Trim ballast for an underwater vehicle, carried in the bottom of its dry sections in three stacks of three. Crews take plates out to make room for payload or to dive in fresh water, so a single plate must be easy to handle. A full stack should weigh at least 7.5 kg.

Heights are from the hull axis. Each stack rests on a flat bar whose top is 120 mm below the axis. Two M6 bolts come up through the bar on the centre line, 70 mm apart along the hull, and take nuts on top. Two of the stacks are centred 200 mm apart. The hull's bore has a radius of 152.5 mm. Equipment above hangs down to 81 mm below the axis, but leaves the centre line free for the nuts. Plates go in from the side, with the tube off.

Air inside is dry, though damp gets in during service. 108 a year.

Ballast should be dense and cheap: mild steel, laser-cut and drilled, then zinc-plated against damp.

The room sets the outline. At the height of the bar's top the bore is 188 mm wide, so 160 mm across leaves space at both edges. Along the hull, 186 mm leaves 14 mm between neighbouring stacks. Three plates of 12 mm make 36 mm and stop 3 mm under the equipment.

Each plate weighs 186 × 160 × 12 mm × 7.85 g/cm³ = 2.8 kg, easily held in one hand, and a stack comes to 8.4 kg.

Two 6.6 mm holes, 70 mm apart, fit over the bolts. The plate is symmetrical, so it goes in either way round and either face up. Corners of 10 mm radius are kinder to hands and cables as it slides in.

The model, in CadQuery:

```python
"""Ballast plate. Slid in from the side and bolted from below. The six under the payload deck and their bar come out for 20 kg of payload; one from each end and the trim weights, for fresh water.
Drawn about its own middle, with x along the hull and z counted up from the plate's underside, not from the hull axis."""

import cadquery as cq

TRIM_SCREW_PITCH = 70
BALLAST_PLATE = (186, 160, 12)
METRIC = {3: (0.5, 3.4, 5.5), 4: (0.7, 4.5, 7), 5: (0.8, 5.5, 8.5), 6: (1, 6.6, 10), 8: (1.25, 9, 13), 12: (1.75, 13.5, 18), 16: (2, 17.5, 24)}


def stack_plate(length, width, thick):
    return (
        cq.Workplane("XY")
        .box(length, width, thick, centered=(True, True, False))
        .edges("|Z")
        .fillet(10)
        .faces(">Z")
        .workplane(origin=(0, 0, thick))
        .pushPoints([(way * TRIM_SCREW_PITCH / 2, 0) for way in (-1, 1)])
        .hole(METRIC[6][1])
    )


result = stack_plate(*BALLAST_PLATE)
```
